A robot joint's motor magnets and its safety clutch sit on this hub, which turns with a 25 mm steel shaft at up to 2020 rpm and 9 Nm. Measured from the face of the shaft's bearing, whose inner ring is 32 mm across, the shaft ends at 48.5 mm. The magnet ring, 52 mm in bore and 36 mm long, starts at 8.5 mm. A wave spring 38 mm across rests at 49 mm and presses two 1 mm clutch plates of 30 mm bore, each with two 4 mm lugs on a 31 mm circle, against a DIN 471 snap ring at 56.5 mm. Between the plates slips the brake star, 1.5 mm thick and 30.2 mm in bore. An encoder ring with a 21 mm pilot and three M2 screws on a 24.8 mm circle closes the end at 59.8 mm, over a 15 × 21 × 3 mm seal round a 15 mm wire tube. The motor runs warm; 10,000 hubs a year.

All these seats must run true to one shaft, so they are one turned piece. 7075-T6 keeps the rotor light, and its threads hold M2 screws.

The bore is 0.06 mm under the shaft. Aluminium grows more than steel, and 80 °C of warming takes about 0.024 mm of that grip, so more than half remains. An M3 set screw in the 38 mm collar backs it up.

A 28.4 mm nose touches only the bearing's inner ring. The magnet seat is 51.9 mm, which leaves 0.1 mm on the diameter for adhesive, and ends at a 2 mm shoulder. Magnets go on from the clutch end, past the smaller collar.

The plates' lugs sit in two round-bottomed flutes, so the plates turn with the soft hub instead of rubbing on it. Beyond the shaft's end the bore narrows to 16 mm, clear of the wire tube, then opens to 21 mm for seal and pilot.

The model, in build123d:

```python
"""Large rotor hub. The face of the shaft's bearing, where the hub starts, lies at z = 60; the clutch end is up."""

import math
from functools import cache
from build123d import *

PITCH = {2: 0.4, 3: 0.5, 4: 0.7, 5: 0.8, 6: 1, 8: 1.25}
LEAD = 0.5  # lead-in chamfer
SLIP = 0.04  # off the diameter of a pilot
BOND = 0.1  # off the diameter of a bonded seat
PRESS = 0.06
RING_WALL = 1.2
FLANGE_FLOOR = 4
PRELOAD_GAP = 1.5
CLIP_ROOM = 3.2
GROOVE_PLAY = 0.1
HUB_COLLAR = 38
HUB_COLLAR_HEIGHT = 4.5
WIRE_TUBE = 15
WIRE_WAY = 16
TUBE_NUT = (17, 2)
TUBE_SEAL = (WIRE_TUBE, 21, 3)
BRAKE_SEAT = 30
STAR_THICK = 1.5
SNAP_GROOVE, SNAP_THICK = 28.6, 1.5  # DIN 471, 30 mm
CLUTCH_THICK = 1
LUG = 4
LUG_CIRCLE = 15.5
LUG_ANGLES = (90, 270)
PIN_LENGTH = 15
PIN_TRAVEL = 3
SPRING_FITTED = 8
ENCODER_THICK = 2
ENCODER_GAP = 0.5
ENCODER_RECESS = 1.3
ENCODER_HUB = 1.3
ENCODER_SHIM, ENCODER_PILOT = 0.5, 2  # each ring has its own shim, picked in steps of 0.05 to give the gap
RING_SCREW_CIRCLE = 12.4
RING_SCREW_ANGLES = (0, 120, 240)
RING_THREAD = 4.4
READER_HEIGHT = 2.5
PLATE_THICK = 2
PILLAR = 13
SPACER = 9
DRIVE_PLUGS = {"port power": ("Power", -8), "port bus": ("Signal", 19), "centre bus": ("Signal", 40), "centre power": ("Power", 67),
               "brake": ("Brake", 138), "output encoder": ("Sensor", 166), "motor encoder": ("Sensor", 288)}
MOTOR_PLUG_ANGLE = 243


def tan(angle):
    return math.tan(math.radians(angle))


class Size:
    """One size of joint module. Its z runs from the housing's output face toward the lid, its x into the side port."""

    def __init__(self, **sizes):
        vars(self).update(sizes)
        self.seat, self.bearing_outer, self.bearing_width = self.bearing
        self.front_bearing = self.floor + FLANGE_FLOOR + PRELOAD_GAP
        self.spline = self.front_bearing + self.bearing_width - 0.5
        self.race = self.spline + self.spline_width
        self.deck = self.race + self.race_width + self.brim
        self.cam, self.collar = self.spline + 1.5, self.race + 3
        self.bulkhead = self.deck + self.bulkhead_thick
        self.hub = self.bulkhead - 1.5
        self.rear_bearing = self.hub - self.bearing_width
        self.seal_step = self.rear_bearing - CLIP_ROOM
        self.lip_seal = self.seal_step - self.seal[2]
        self.stator = self.bulkhead + 1 + self.winding
        self.stator_top = self.stator + self.stack
        self.star = self.stator_top + self.winding + 3.5
        self.spring_seat, self.snap = self.stator_top + HUB_COLLAR_HEIGHT, self.star + STAR_THICK + CLUTCH_THICK
        self.spring_room = self.star - CLUTCH_THICK - self.spring_seat
        self.shaft_end, self.set_screw = self.spring_seat - 0.5, self.spring_seat - HUB_COLLAR_HEIGHT / 2
        self.boss = self.star - PIN_TRAVEL
        self.plate = self.boss + PILLAR
        self.plate_top = self.plate + PLATE_THICK
        self.motor_ring = self.plate - READER_HEIGHT - ENCODER_GAP - ENCODER_THICK
        self.output_ring = self.plate_top + READER_HEIGHT + ENCODER_GAP
        self.hub_end = self.motor_ring + ENCODER_RECESS - ENCODER_SHIM
        self.tube_seal = self.hub_end - ENCODER_PILOT - TUBE_SEAL[2]
        self.tube_shoulder = self.output_ring - ENCODER_HUB - ENCODER_SHIM
        self.tube_nut = self.output_ring + ENCODER_THICK
        self.tube_end = self.tube_nut + TUBE_NUT[1] + 0.3
        self.board = self.plate_top + SPACER
        self.pin_circle = self.motor / 2 + 5
        self.pin_floor = self.star - PIN_LENGTH - SPRING_FITTED
        self.ring_seat = self.radius - RING_WALL
        self.plugs = {**DRIVE_PLUGS, "motor": ("Terminal" if self.vee else "Motor", MOTOR_PLUG_ANGLE)}


LARGE = Size(name="Large", radius=75.5, crossing=81, port=81, band=14, crotch=3, blend=35,
             rim=55, slope=19, top=85, lean=7, edge=13, lid_circle=64, posts={30: 35, 90: 30, 150: 20, 210: 20, 270: 30, 330: 35},
             vee=(56.5, 59, 62), clamp_screw=69, port_floor=26, floor=-2, screw_seat=-2,  # bore, neck and rim radius of the toothed flange
             gear_size=32, gear=142, gear_circle=132, race_split=116, race_width=24, roller=5, brim=3.5, flex=82,
             spline_outer=110, spline_circle=100, spline_width=14, screw=5, gear_screw=35, flange_screw=40,
             bearing_name="6005", bearing=(25, 47, 12), seal=(32, 50, 7), seal_lead=3, cam_bore=30, shaft_bore=18, bulkhead_thick=5, wave=(5, 0.4, 2.4, 130),
             motor=102, air_gap=66, rotor_bore=52, stack=36, winding=6, torque=(3.9, 9), wire=2.4,
             board_name="Large", board_radius=41, board_circle=35.5, plug_circle=33, wire_drop=61, arms=4, turns=6,
             grams=dict(flex=330, spline=440, cam=420, outer=950, inner=760, stator=1140, rotor=360))
DOWN = (Align.CENTER, Align.CENTER, Align.MAX)


def around(radius, angles, z=0, turn=Location()):
    return [Rot(0, 0, angle) * Pos(radius, 0, z) * turn for angle in angles]


def outline(points, plane=Plane.XZ):
    """A sketch from corner points; a third number rounds that corner."""
    with BuildSketch(plane) as sketch:
        with BuildLine():
            FilletPolyline(*[p[:2] for p in points], radius=[p[2] if len(p) > 2 else 0 for p in points], close=True)
        make_face()
    return sketch.sketch


def drill_depth(thread, depth):
    return depth + 3 * PITCH[thread]


@cache
def tapped_hole(thread, depth):
    """A blind thread down from z = 0, with its core hole and drill point."""
    core, bottom = (thread - PITCH[thread]) / 2, drill_depth(thread, depth)
    with BuildPart() as hole:
        revolve(outline([(0, 0), (thread / 2, 0), (thread / 2, -depth), (core, -depth), (core, -bottom), (0, -bottom - core / tan(59))]), Axis.Z)
    return hole.part


def cut_at(places, tool):
    with Locations(*places):
        add(tool, mode=Mode.SUBTRACT)


def holes_at(places, diameter, depth):
    with Locations(*places):
        Cylinder(diameter / 2, depth, align=DOWN, mode=Mode.SUBTRACT)


def magnet_side(s):
    """The end of the hub from which the magnet ring goes on: the lid's if it passes the collar, else the gear's."""
    return 1 if s.rotor_bore > HUB_COLLAR else -1


def hub_profile(s):
    """Nose on the rear bearing, magnet seat, the clutch spring's collar and the clutch's seat; inside, the seat for the encoder ring and the tube seal, and the shaft's."""
    bore, nose, magnet = (s.seat + 0.01 - PRESS) / 2, s.seat / 2 + 1.7, (s.rotor_bore - BOND) / 2
    collar, brake, seal, way = HUB_COLLAR / 2, (BRAKE_SEAT - SLIP) / 2, TUBE_SEAL[1] / 2, WIRE_WAY / 2
    top, roof = s.hub_end, s.shaft_end + 0.3
    if magnet_side(s) > 0:
        seat = [(nose, s.stator - 2), (magnet + 1.5, s.stator - 2), (magnet + 1.5, s.stator), (magnet, s.stator), (magnet, s.stator_top - 0.3), (magnet - 0.3, s.stator_top)]
    else:
        seat = [(nose, s.stator), (magnet - 0.3, s.stator), (magnet, s.stator + 0.3), (magnet, s.stator_top)]
    return [(bore + 0.3, s.hub), (nose, s.hub), *seat, (collar, s.stator_top), (collar, s.spring_seat), (brake, s.spring_seat),
            (brake, top - 0.3), (brake - 0.3, top), (seal + 0.3, top), (seal, top - 0.3), (seal, s.tube_seal), (way, s.tube_seal),
            (way, roof), (bore, roof), (bore, s.hub + 0.3)]


def snap_groove(s):
    lip, floor, low, high = BRAKE_SEAT / 2, SNAP_GROOVE / 2, s.snap - GROOVE_PLAY, s.snap + SNAP_THICK
    return [(lip, low), (floor, low), (floor, high), (lip, high)]


def flute_floor(s):
    return s.star - CLUTCH_THICK - LEAD


def set_screw_place(s):
    return Pos(HUB_COLLAR / 2, 0, s.set_screw) * Rot(0, 90, 0)


s = LARGE

with BuildPart() as hub:
    revolve(outline(hub_profile(s)), Axis.Z)
    revolve(outline(snap_groove(s)), Axis.Z, mode=Mode.SUBTRACT)
    holes_at(around(LUG_CIRCLE, LUG_ANGLES, s.hub_end), LUG, s.hub_end - flute_floor(s))
    cut_at(around(RING_SCREW_CIRCLE, RING_SCREW_ANGLES, s.hub_end), tapped_hole(2, RING_THREAD))
    holes_at([set_screw_place(s)], 3, (HUB_COLLAR - s.seat) / 2 + 1)

result = hub.part
```
